In a motorised phone stand the body turns round this fixed part, which screws to a foot or a tripod. Heights are from its underside, on the turning axis.

- Underside: a 1/4-20 thread, 7 mm deep, in a brass nut 8 mm across.
- Ball bearing 15 x 24 x 5, from 6.3 to 11.3 up; its inner ring is fixed here. A push-on clip holds it from above.
- Motor shaft, 5 mm with flats 3 across, reaching down to 8.5. It must not turn here.
- Foam ring 18 x 26, lying 2.2 up, centred here.
- Lock tooth 4 mm wide, corners 0.5, tip at 7.9, sliding inward from radius 20.9 to 18.9. It must catch at least every 30° and hold 1 N·m.
- The body's skirt turns round it, 41.3 bore, with its ceiling at 11.3.
- Inside the rim turns the ring that keeps the bearing in the body: 36 across, its underside at 4.7, with three screw heads below it, down to 3.0 and out to radius 17.5.
- Tipping moment 0.4 N·m.
- 100,000 a year, used at final size from the tool.

All the interfaces open along one axis, so the part is an ABS moulding drawn along it, moulded over the brass nut. Only the ABS's shrinkage grips a smooth nut: the lock's 1 N·m is 250 N at its 4 mm radius, and can turn it in the hub. So the ABS fills grooves 0.3 mm deep in the nut, which are asked of the nut's designer and leave 0.5 mm of brass over the thread.

- Twenty flutes, 0.6 wide and 2.5 long, keep it from turning: 250 N / 15 mm² = 17 MPa on their sides.
- Three rings, 0.5 wide, keep it from pulling out. At 1 N·m the screw pulls with at most about 1 N·m / (0.2 x 6.35 mm) = 790 N. On the rings' sides and the flutes' ends, 25.4 mm² together, that is 31 MPa, below ABS's yield.

A moulded post cannot hold a bearing fit all round. It is 0.1 mm small on the radius and carries six ribs that crush, gripping by 0.14 mm on the diameter at their roots and 0.04 at their tips. Six shoulders set the bearing's height and centre the foam. Four more ribs grip the shaft's flats, and a ring groove round the socket keeps the walls even.

The rim is 40.6 mm across with twelve notches 4.6 mm wide. The lock's force is 1 N·m / 19.8 mm = 51 N on the flat of the tooth's side, about 0.7 x 2.9 mm, or 25 MPa; ABS yields at about 40.

Rim and post meet the 2.2 mm floor in 1.1 mm fillets, which ease the stress at their roots.

CAD program (CadQuery, mm):

```python
"""Hub, drawn about the turning axis with its underside at z = 8.5; the brief's heights are z less 8.5."""

import cadquery as cq
from math import radians, tan

DRAFT = 1.0
FINE = 0.6
FOOT_H = 8.5
TRIPOD_NUT_D, TRIPOD_NUT_L = 8, 7
NUT_GROOVE, NUT_FLUTES = 0.3, 20  # depth of the grooves that the ABS fills, and how many run along the nut
HUB_R, HUB_FLOOR, SKIRT_Z = 20.3, 10.7, 19.3
HUB_FILLET = 1.1  # half the floor's thickness
BEARING_BORE = 15
BEARING_W = 5
BEARING_Z = 14.8
CRUSH_RIBS, CRUSH_W, SEAT_GRIP, SEAT_RELIEF = 6, 1.6, 0.14, 0.1  # the post grips the bearing by drafted ribs that crush, by 0.14 on the diameter at their roots and 0.04 at their tips
POST_Z = 22.5
SOCKET_Z = 16.5
SHAFT_D = 5
SHAFT_AF = 3
LOCK_PLAY = 0.2
TOOTH_W = 4
TOOTH_Z = 16.4
LOCK_NOTCHES = 12
SIDES = (1, -1)


def turned(*points):
    """Revolves an (r, z) profile about z."""
    return cq.Workplane("XZ").polyline(points).close().revolve(360, (0, 0, 0), (0, 1, 0))


def double_d(d, across_flats, length, angle=FINE):
    """A round bar with two flats, standing on z = 0 and narrowing by the draft angle."""
    inset = length * tan(radians(angle))
    bar = turned((0, 0), (d / 2, 0), (d / 2 - inset, length), (0, length))
    return bar.intersect(cq.Workplane("XY").rect(across_flats, 2 * d).extrude(length, taper=angle))


def sectors(inner, outer, width, count, length, angle=FINE):
    """What evenly spaced bars of that width cut out of a ring, standing on z = 0 and narrowing by the draft angle."""
    inset = length * tan(radians(angle))
    ring = turned((inner, 0), (outer, 0), (outer - inset, length), (inner + inset, length))
    bars = (
        cq.Workplane("XY")
        .polarArray(outer, 0, 360, count)
        .rect(2 * (outer - inner) + 2, width)
        .extrude(length, taper=angle)
    )
    return ring.intersect(bars)


def downward(tool, z):
    """Turns a tool over, so that it reaches down from a height."""
    return tool.rotate((0, 0, 0), (1, 0, 0), 180).translate((0, 0, z))


def make_tripod_nut():
    """The room that the nut and its screw take up."""
    nut = cq.Workplane("XY").circle(TRIPOD_NUT_D / 2).extrude(TRIPOD_NUT_L).faces(">Z").edges().chamfer(0.3)
    core, clear = TRIPOD_NUT_D / 2 - NUT_GROOVE, TRIPOD_NUT_D / 2 + 1
    nut = nut.cut(sectors(core, clear, 0.6, NUT_FLUTES, 2.5, 0).translate((0, 0, 1)))  # flutes keep it from turning in the hub
    for z in (4, 5, 6):  # rings keep it from pulling out
        nut = nut.cut(turned((core, z), (clear, z), (clear, z + 0.5), (core, z + 0.5)))
    return nut


post, crest = BEARING_BORE / 2 - SEAT_RELIEF, (SHAFT_AF - SEAT_GRIP) / 2
hub = turned(
    (0, FOOT_H), (HUB_R - 0.3, FOOT_H), (HUB_R, FOOT_H + 0.3), (HUB_R - 0.1, SKIRT_Z - 0.3), (HUB_R - 0.4, SKIRT_Z), (HUB_R - 1.7, SKIRT_Z), (HUB_R - 1.8, HUB_FLOOR),
    (post + 0.04, HUB_FLOOR), (post - 0.08, POST_Z - 0.5), (post - 0.55, POST_Z), (5.6, POST_Z), (5.5, SOCKET_Z), (4.3, SOCKET_Z), (4.2, POST_Z), (0, POST_Z),
)
hub = hub.edges("%CIRCLE").filter(lambda e: abs(e.Center().z - HUB_FLOOR) < 0.1).fillet(HUB_FILLET)  # the roots of rim and post
hub = hub.cut(make_tripod_nut().translate((0, 0, FOOT_H)))

# Shoulders and crush ribs for the bearing's inner ring, and notches for the lock
shoulders = sectors(post - 1, post + 1.4, CRUSH_W + 1.4, CRUSH_RIBS, BEARING_Z - HUB_FLOOR)
crush_ribs = sectors(post - 1, (BEARING_BORE + SEAT_GRIP) / 2, CRUSH_W, CRUSH_RIBS, BEARING_W - 0.4)
notches = sectors(HUB_R - 2.4, HUB_R + 1, TOOTH_W + 3 * LOCK_PLAY, LOCK_NOTCHES, SKIRT_Z - TOOTH_Z + 0.4, DRAFT)
hub = (
    hub.union(shoulders.translate((0, 0, HUB_FLOOR)))
    .union(crush_ribs.translate((0, 0, BEARING_Z)))
    .cut(downward(notches, SKIRT_Z))
)

# The motor's shaft is pressed between four ribs, two on each flat
hub = hub.cut(downward(double_d(SHAFT_D + 0.35, SHAFT_AF + 0.35, POST_Z - SOCKET_Z), POST_Z))
mouth = cq.selectors.BoxSelector((-3, -3, POST_Z - 0.1), (3, 3, POST_Z + 0.1), boundingbox=True)
hub = hub.edges(mouth).chamfer(0.4)
for side in SIDES:
    ramp = [(side * x, z) for x, z in ((crest, SOCKET_Z), (crest + 0.05, POST_Z - 1.1), (crest + 0.35, POST_Z - 0.4), (crest + 0.6, POST_Z - 0.4), (crest + 0.6, SOCKET_Z))]
    for y in (-1.9, 0.8):
        hub = hub.union(cq.Workplane("XZ").workplane(offset=y).polyline(ramp).close().extrude(1.1))

result = hub
```
